On the 1.0 mm shaft of a small servo motor sits the pinion that drives the first wheel of the gear train, at up to 20,000 rpm and 7.15 mN m. The wheel has 48 teeth of module 0.3 at 20 degrees, shifted by -0.45, and runs 8.25 mm from the shaft's axis, 2.0 to 3.0 mm above the motor's face; it is lowered into mesh from above after the motor is in place. The motor enters its seat with the pinion already on, through a hole that narrows from 4.0 to 3.7 mm and closes 4.4 mm above the motor's face, and 50,000 are needed a year for greased, dry running.

The centre distance leaves 2 x 8.25 / 0.3 - 48 = 7 teeth. So few would be undercut and thin at the root, so the profile is shifted out by 0.45, matching the wheel's shift inward. The tips come to 2.89 mm, which passes the 3.7 mm hole.

The tooth force is only 7.15 / 1.05 = 7 N, so free-cutting brass will do. It is turned from bar, bored and hobbed.

The 0.985 mm bore is pressed onto the 1.0 mm shaft. About 0.3 mm of metal is left between bore and tooth roots, so the bore is sized in a jig.

At 1.4 mm long the pinion overlaps the wheel's 1.0 mm at both ends. Its upper tooth edges are broken by 0.15 mm, so that the wheel finds its way in when it is lowered.

The part in CadQuery (millimetres):

```python
"""Motor pinion. Its underside, at z = 0, sits 1.85 mm above the motor's face. Its upper edge is broken, so that the first wheel drops into mesh."""

from math import acos, cos, pi, radians, sin, tan
import cadquery as cq

PRESSURE_ANGLE, TOOTH_BREAK = 20, 0.15
MOTOR_TEETH = dict(
    module=0.3,
    count=7,
    shift=0.45,
    tip=2.89,
    thinned=0.01,  # its share of the backlash
)
MOTOR_PINION_L = 1.4
MOTOR_PINION_BORE = 0.985


def polar(r, angle):
    return r * cos(angle), r * sin(angle)


def turned(profile):
    """The solid of a (radius, height) outline about an upright axis."""
    return cq.Workplane("XZ").polyline(profile).close().revolve(360, (0, 0), (0, 1))


def teeth(gear):
    """An involute outline with a tooth on +X and rounded roots."""
    m, z, alpha = gear["module"], gear["count"], radians(PRESSURE_ANGLE)
    base, tip = m * z / 2 * cos(alpha), gear["tip"] / 2
    root = m * (z / 2 - 1.25 + gear["shift"])
    foot = root + 0.2 * m

    def half(r):
        at = acos(min(base / r, 1))
        return (pi / 2 + 2 * gear["shift"] * tan(alpha) - gear["thinned"] / m) / z + tan(alpha) - alpha - tan(at) + at

    start = max(base, foot)
    radii = [start + (tip - start) * (k / 4) ** 1.5 for k in range(5)]
    plan = cq.Workplane("XY").moveTo(*polar(foot, -half(foot)))
    for middle in (2 * pi * k / z for k in range(z)):
        if base > foot:
            plan = plan.lineTo(*polar(base, middle - half(base)))
        plan = (
            plan.spline([polar(r, middle - half(r)) for r in radii[1:]], includeCurrent=True)
            .threePointArc(polar(tip, middle), polar(tip, middle + half(tip)))
            .spline([polar(r, middle + half(r)) for r in radii[-2::-1]], includeCurrent=True)
        )
        if base > foot:
            plan = plan.lineTo(*polar(foot, middle + half(foot)))
        plan = plan.threePointArc(polar(root, middle + pi / z), polar(foot, middle + 2 * pi / z - half(foot)))
    return plan.close()


bore, tip, length, c = MOTOR_PINION_BORE / 2, MOTOR_TEETH["tip"] / 2 + 0.01, MOTOR_PINION_L, TOOTH_BREAK
result = (
    teeth(MOTOR_TEETH)
    .extrude(length)
    .intersect(turned([(bore, 0), (tip, 0), (tip, length - c), (tip - c, length), (bore, length)]))
)
```
